A forked aluminium arm presses a roll on live welding wire, so the arm is live too. It pivots on a lug that is bolted to the robot and must stay dead. One bush goes in each leg of the fork.

- Lug: 15 mm thick, tapped M5. The pivot screw, M5 with a head of 8.5 mm, comes from the near side.
- Legs: 5 mm thick on the near side, 6 mm on the far side, each 2 mm from the lug, with reamed 8 mm holes.
- A rubber friction ring of 8 mm bore sits round the pivot in the near gap.
- A cover plate on the near leg leaves a hole of 10.2 mm round the pivot.
- A wall of the lug's block, dead too, stands 2 mm outside the far leg.
- The screw must be tight while the arm still swings 45 degrees by hand.
- Load: up to 100 N across one bush.
- 800 a year are needed.

The bush has to be bearing and insulator at once. Phenolic laminate does both, and a flanged ring is quickly turned from rod.

The body is 7.95 mm across, which runs in the reamed hole, and 7 mm long. On the near side that is the leg's 5 mm plus the 2 mm gap, so the screw clamps the bush against the lug and leaves the arm free. The same piece ends 1 mm short of the lug on the far side, which does no harm: no screw head holds it there, but the wall, 0.2 mm off its flange, keeps it in. The friction ring sits on the part that bridges the gap.

The flange, 10 mm across and 1.8 mm thick, keeps the screw's head off the leg and fits the plate's hole. With a 5.1 mm bore the wall is 1.4 mm.

The end face is only 12 mm². At 1 N m the screw presses with about 1 kN, or 80 MPa. Full M5 torque would be some ten times that and crush the bush, so 1 N m is the limit.

CAD program (CadQuery, mm):

```python
"""Pivot bush."""

import cadquery as cq

BREAK, LEAD = 0.3, 0.5  # broken edge, lead-in chamfer
RUN = 0.05
PIVOT_BUSH_D, PIVOT_BUSH_L, PIVOT_FLANGE_D, PIVOT_FLANGE_T, PIVOT_BORE = 8, 7, 10, 1.8, 5.1

d = PIVOT_BUSH_D - RUN

result = (
    cq.Workplane("XY")
    .circle(PIVOT_FLANGE_D / 2)
    .extrude(PIVOT_FLANGE_T)
    .faces("<Z")
    .edges()
    .chamfer(BREAK)
    .faces(">Z")
    .workplane()
    .circle(d / 2)
    .extrude(PIVOT_BUSH_L)
    .faces(">Z")
    .edges()
    .chamfer(LEAD)
    .faces(">Z")
    .workplane()
    .hole(PIVOT_BORE)
    .faces(">Z")
    .edges(cq.selectors.RadiusNthSelector(0))
    .chamfer(BREAK)
)
```
